The knee of a walking robot needs a bracket between the thigh's end and the shin's servo. Measure from the knee axis and the servo's middle plane, with the thigh lying behind.

The thigh ends in a flat face 23 mm behind the axis. It has four M2 clearance holes on a 16 mm circle, centred 14.5 mm above the axis, and the screw heads are on its side. The servo's horn is at +21 mm, with four M2 threads on a 16 mm circle. Its back has a thrust washer ending at −20.7 mm and a 7.75 mm bush whose flange starts at −24.3 mm.

The shin works from 100° down to 65° up. Unpowered, it must be able to fold to 120° down. Its lower flank lies 16 mm from its centre line and begins 2 mm ahead of the axis; its upper flank lies 17.5 mm from it and begins 3 mm ahead. Stall torque is 1.5 N·m. Dry indoor use; 3,000 a year.

What shapes this bracket is the fold. A base level with the axis, 25 mm wide, would stop the shin's lower flank at about 102°. Centred on the thigh's holes instead, its lower edge lies 2 mm above the axis, and the shin folds to about 130° before it touches.

The base is 4 mm thick, so its inner face is 19 mm from the axis. The lower flank's near corner sweeps at 16.1 mm and clears it by almost 3.

Two 3 mm arms slant down from the base to round ends of 11.5 mm radius. One is screwed to the horn, and the other turns on the bush in an 8 mm hole. I mould it in glass-filled nylon with a slide for each arm; the inner faces open by 0.55° to release the core between them. Hexagonal pockets in the base hold the M2 nuts, so the screws are driven from the thigh's side with one key.

CAD program (CadQuery, mm):

```python
"""Cranked bracket."""

import math
import cadquery as cq

M2_CLEAR = 2.2
NUT_POCKET = 4  # across flats: an M2 nut, 3.82 to 4, is pushed in and can't turn
HOLE_PITCH = 8
HORN_Z = 21
HORN_CIRCLE = 16
HORN_HOLES = [(HORN_CIRCLE / 2, 0), (0, HORN_CIRCLE / 2), (-HORN_CIRCLE / 2, 0), (0, -HORN_CIRCLE / 2)]
BRACKET_WIDE, BRACKET_BASE, BRACKET_FLOOR = 25, 4, 2
ARM_THICK, ARM_END_R, ARM_BORE = 3, 11.5, 8
ARM_OUT = HORN_Z + ARM_THICK
HEAD_SINK, HEAD_ROOM = 1, 4.2
CORNER_CUT, CORNER_R = 5, 4
WINDOW_WIDE, WINDOW_Z, WINDOW_DEEP = 8, 14, 7
BASE_POCKETS = [(y, z) for y in (-HOLE_PITCH, HOLE_PITCH) for z in (-WINDOW_Z, -HOLE_PITCH, HOLE_PITCH, WINDOW_Z)] + HORN_HOLES
BASE_CORING = [((8, 4), (5.5, 1.6)), ((0, 12), (8, 1.6)), ((4, 8.5), (1.2, 4.5))]  # place and size of the hollows that leave ribs between the nut pockets
CORING_DEEP = 1.5
DRAFT = math.tan(math.radians(1))
ARM_DRAFT = math.tan(math.radians(0.55))  # the arms' inner faces open toward their tips
ARM_LEAD, ARM_LEAD_RISE = (10, 13), 1  # a ramp inside each arm's tip leads it onto horn and washer
CRANK_REACH, CRANK_DROP, CRANK_PEAK, CRANK_SPARE = 23, 14.5, -7.5, (-11.5, 16.5)


def both_sides(points):
    return sorted({(s * x, y) for x, y in points for s in (-1, 1)})


def four_ways(points):
    return both_sides([(x, s * y) for x, y in points for s in (-1, 1)])


def tangent(point, radius, side):
    """Where the line from a point touches a circle about the origin; side 1 is anticlockwise from the point."""
    angle = math.atan2(point[1], point[0]) + side * math.acos(radius / math.hypot(*point))
    return (radius * math.cos(angle), radius * math.sin(angle))


def arm_outline(reach, drop, upper, lower):
    """A bracket's arm: from the base along its two edges to the round end about the pivot."""
    half, root = BRACKET_WIDE / 2, BRACKET_BASE - reach
    top = [(root, drop + half), (upper, drop + half - (upper - root) * DRAFT)]
    bottom = [(root, drop - half), (lower, drop - half + (lower - root) * DRAFT)]
    ends = tangent(bottom[1], ARM_END_R, 1), tangent(top[1], ARM_END_R, -1)
    return (
        cq.Workplane("XY")
        .moveTo(*ends[1])
        .lineTo(*top[1])
        .lineTo(*top[0])
        .lineTo(*bottom[0])
        .lineTo(*bottom[1])
        .lineTo(*ends[0])
        .threePointArc((ARM_END_R, 0), ends[1])
        .close()
    )


def base_pockets(reach, drop):
    """The nut pockets, screw holes and hollows of a bracket's base, which the core forms."""
    floor = cq.Workplane("YZ", origin=(BRACKET_FLOOR - reach, drop, 0))
    nuts = (
        floor.pushPoints(BASE_POCKETS)
        .polygon(6, NUT_POCKET / math.cos(math.pi / 6))
        .extrude(BRACKET_BASE - BRACKET_FLOOR)
    )
    screws = (
        cq.Workplane("YZ", origin=(-reach, drop, 0))
        .pushPoints(BASE_POCKETS)
        .circle(M2_CLEAR / 2)
        .extrude(BRACKET_FLOOR)
    )
    pockets = nuts.union(screws)
    for place, size in BASE_CORING:
        hollows = (
            cq.Workplane("YZ", origin=(BRACKET_BASE - reach, drop, 0))
            .pushPoints(four_ways([place]))
            .slot2D(max(size), min(size), 0 if size[0] > size[1] else 90)
            .extrude(-CORING_DEEP)
        )
        pockets = pockets.union(hollows)
    return pockets


def arm_inside(x):
    """Half the span between a bracket's arms, which open with their draft and lead-in; the horn's screws draw them flat."""
    ramp = min(max((x - ARM_LEAD[0]) / (ARM_LEAD[1] - ARM_LEAD[0]), 0), 1)
    return HORN_Z + (x + HORN_CIRCLE / 2) * ARM_DRAFT + ramp * ARM_LEAD_RISE


def yoke(reach, drop, arm, spare):
    """A U-bracket that spans a servo's horn and idle pivot."""
    half, root = BRACKET_WIDE / 2, BRACKET_BASE - reach
    rim = [(-reach, half - BRACKET_BASE * DRAFT), (root, half), (root + CORNER_R, half - CORNER_R * DRAFT)]
    upper_arm = arm.extrude(ARM_OUT - arm_inside(root)).translate((0, 0, arm_inside(root)))
    bracket = (
        cq.Workplane("XY")
        .polyline([(x, drop - y) for x, y in rim] + [(x, drop + y) for x, y in reversed(rim)])
        .close()
        .extrude(ARM_OUT, both=True)
        .union(upper_arm)
        .union(upper_arm.mirror("XY"))
    )

    # the room between the arms, and the bevelled corners
    side = [(x, arm_inside(x)) for x in (root, *ARM_LEAD, reach)]
    room = (
        cq.Workplane("XZ")
        .polyline([(x, -z) for x, z in side] + side[::-1])
        .close()
        .extrude(2 * BRACKET_WIDE, both=True)
        .edges("|Y and <X")
        .fillet(CORNER_R)
    )
    bevels = (
        cq.Workplane("XZ")
        .pushPoints([(-reach, ARM_OUT), (-reach, -ARM_OUT)])
        .polygon(4, 2 * CORNER_CUT)
        .extrude(2 * BRACKET_WIDE, both=True)
    )
    bracket = bracket.cut(room).cut(bevels)

    # cable windows through the corners
    windows = [(drop, s * (WINDOW_Z + ARM_OUT)) for s in (-1, 1)]
    inner = (
        cq.Workplane("YZ", origin=(root, 0, 0))
        .pushPoints(windows)
        .rect(WINDOW_WIDE, 2 * ARM_OUT)
        .extrude(WINDOW_DEEP - BRACKET_BASE)
    )
    outer = (
        cq.Workplane("YZ", origin=(-reach, 0, 0))
        .pushPoints(windows)
        .rect(WINDOW_WIDE + 2 * BRACKET_BASE * DRAFT, 2 * (ARM_OUT + BRACKET_BASE * DRAFT))
        .extrude(BRACKET_BASE, taper=1)
    )
    bore = cq.Solid.makeCone(
        ARM_BORE / 2 + BRACKET_BASE * DRAFT,
        ARM_BORE / 2,
        BRACKET_BASE,
        cq.Vector(-reach, drop, 0),
        cq.Vector(1, 0, 0),
    )
    bracket = bracket.cut(inner).cut(outer).cut(cq.Workplane(obj=bore)).cut(base_pockets(reach, drop))

    for face in (">Z", "<Z"):
        bracket = (
            bracket.faces(face)
            .workplane(origin=(0, 0, 0))
            .pushPoints([(0, 0)])
            .cskHole(ARM_BORE, ARM_BORE + 0.6, 90, depth=ARM_THICK + 1)  # the bush runs here
            .pushPoints(HORN_HOLES)  # AX-12A horn: four M2 on a 16 mm circle
            .cboreHole(M2_CLEAR, HEAD_ROOM, HEAD_SINK, depth=ARM_THICK + 1)
        )
    return bracket.cut(cq.Workplane("XY").pushPoints(spare).circle(M2_CLEAR / 2).extrude(ARM_OUT, both=True))


arm = arm_outline(CRANK_REACH, CRANK_DROP, CRANK_PEAK, CORNER_CUT - CRANK_REACH)

result = yoke(CRANK_REACH, CRANK_DROP, arm, [CRANK_SPARE])
```
